Design a centrifuge rotor for 24 capped tubes: body 10.8 mm, rim 13 mm, 1.5 or 2 mL, standard 11.0 mm bore. At 13,300 rpm the tip of a 1.5 mL tube must see 15,000 x g. Keep it under 1 kg, since the drive has 0.42 N m and 20 s.

Heights count from where the shaft's cone is 16 mm across; above that it tapers 1 in 5 on diameter over 19 mm. A 3 mm cross pin, 25 mm long, sits at 7.5 mm. A nut with a 19 × 3 mm collar, on the shaft's M6 stud, seats at 24.7 mm and must stay captive; it jacks the rotor off when undone.

A cover lies at 34.7 mm, with a skirt of 69.2 mm inner radius reaching down to 28.7 mm. It presses on two ring seals seated at 30.5 mm, with outer radii of 16 and 66 mm and a locking bead 0.8 mm wider and 2 mm high.

The bowl has 95 mm radius, its floor 19 mm below datum. From 62 mm radius inward it rises to 7 mm below datum at 45 mm, and a lip at 30 to 32.4 mm reaches 2 mm below datum; keep 5 mm clear. Ethanol and 121 °C autoclave. 4,000 a year.

Speed and run-up call for a light, strong metal: 7075-T6. Steel would weigh 2.8 times as much and miss the 20 s.

The mouths lie on a 55 mm radius, 14.4 mm apart for 13 mm rims. At 45 degrees the tip reaches 82 mm, which gives 16,200 x g. The rims seat on a conical face square to the tubes.

Outside and underside follow the tubes' slope, leaving about 2.6 mm of metal over and under each hole. That brings the rotor to an estimated 870 g at 89 mm radius, 6 mm clear of the bowl. A free ring at the rim sees 43 MPa; 3 mm fillets ease the web's corners, and a spin test must confirm the holes.

The hub has the matching cone, a 3.4 mm slot with a lead-in for the cross pin, and a 20 mm pocket whose circlip groove keeps the nut captive.

Forging saves cutting from a 3.2 kg disc. Turning then makes cone and seal grooves true to each other, before drilling, anodising and balancing.

The part in CadQuery (millimetres):

```python
"""Rotor. z = 0 is the middle of the tube mouths, 22 mm above the brief's datum."""

import cadquery as cq

PLACES = 24
TUBE_TILT = 45
MOUTH_R = 55
TUBE_HOLE, TUBE_DEPTH = 11, 38  # standard hole for 1.5 and 2 mL tubes
ROTOR_R, ROTOR_TOP, ROTOR_FOOT, ROTOR_RIM, WEB_TOP, WEB_FOOT = 89, 12, -33.5, 68.5, -6.5, -12
HUB_R, BOSS_R, BOSS_FOOT, ROOT_FILLET = 19, 14, -22, 3
ROTOR_DISH = [(MOUTH_R + WEB_TOP, WEB_TOP), (MOUTH_R + 7.5, 7.5), (MOUTH_R + 7.5, 8.5)]  # the tubes' rims seat on this cone
ROTOR_SKIRT = [(ROTOR_RIM, ROTOR_TOP), (ROTOR_RIM, -2), (ROTOR_R, -22.5), (ROTOR_R, -28.5), (ROTOR_R - 5, ROTOR_FOOT)]
ROTOR_HOLLOW = [(77, ROTOR_FOOT), (55.5, WEB_FOOT)]
CONE_R, CONE_TOP, CONE_TAPER = 8, -2, 0.1  # 1 in 5 on the diameter
POCKET_R, POCKET_Z, CLIP_Z = 10, 2.7, 5.8  # takes a circlip DIN 472 20 x 1
DRIVE_SLOT = 3.4
DRIVE_DEPTH = 9.5
DRIVE_LEAD = 1
SEAL_Z = 8.5
SEAL_FOOT = 2
SEAL_LOCK = 0.8
INNER_SEAL_R = 16
OUTER_SEAL_R = 66


def turned(*profile):
    """A solid of revolution about z from (r, z) corners."""
    return cq.Workplane("XZ").polyline(profile).close().revolve(360, (0, 0, 0), (0, 1, 0))


def seal_groove(r):
    return [(r + SEAL_LOCK, SEAL_Z), (r + SEAL_LOCK, SEAL_Z + SEAL_FOOT), (r, SEAL_Z + SEAL_FOOT), (r, ROTOR_TOP)]


def cone_r(z):
    return CONE_R - (z - BOSS_FOOT) * CONE_TAPER


bore = [(CONE_R, BOSS_FOOT), (cone_r(CONE_TOP), CONE_TOP), (cone_r(CONE_TOP), POCKET_Z), (POCKET_R, POCKET_Z), (POCKET_R, CLIP_Z),
        (POCKET_R + 0.5, CLIP_Z), (POCKET_R + 0.5, CLIP_Z + 1.1), (POCKET_R, CLIP_Z + 1.1), (POCKET_R, SEAL_Z)]
roots = [(HUB_R, WEB_TOP), (BOSS_R, WEB_FOOT), ROTOR_DISH[0], ROTOR_SKIRT[1], ROTOR_HOLLOW[1]]
corners = [*bore, *seal_groove(INNER_SEAL_R), (HUB_R, ROTOR_TOP), roots[0], *ROTOR_DISH, *seal_groove(OUTER_SEAL_R),
           *ROTOR_SKIRT, *ROTOR_HOLLOW, roots[1], (BOSS_R, BOSS_FOOT)]
section = (
    cq.Sketch()
    .polygon([*corners, corners[0]])
    .vertices()
    .filter(lambda v: (round(v.X, 6), round(v.Y, 6)) in roots)
    .fillet(ROOT_FILLET)
    .reset()
)
rotor = cq.Workplane("XZ").placeSketch(section).revolve(360, (0, 0, 0), (0, 1, 0))

tube = turned(
    (0, 0.5), (TUBE_HOLE / 2 + 1, 0.5), (TUBE_HOLE / 2, -0.5), (TUBE_HOLE / 2, -TUBE_DEPTH), (0, -TUBE_DEPTH - 3.3)
).rotate((0, 0, 0), (0, 1, 0), -TUBE_TILT)
tubes = cq.Workplane("XY").polarArray(MOUTH_R, 0, 360, PLACES).eachpoint(lambda loc: tube.val().moved(loc))
rotor = rotor.cut(tubes)

slot = cq.Workplane("XY", origin=(0, 0, BOSS_FOOT)).box(2 * (BOSS_R + ROOT_FILLET), DRIVE_SLOT, 2 * DRIVE_DEPTH)
# the slot's lead-in
lead = (
    cq.Workplane("YZ", origin=(0, 0, BOSS_FOOT))
    .polygon(4, DRIVE_SLOT + 2 * DRIVE_LEAD)
    .extrude(BOSS_R + 1, both=True)
)
result = rotor.cut(slot).cut(lead)
```
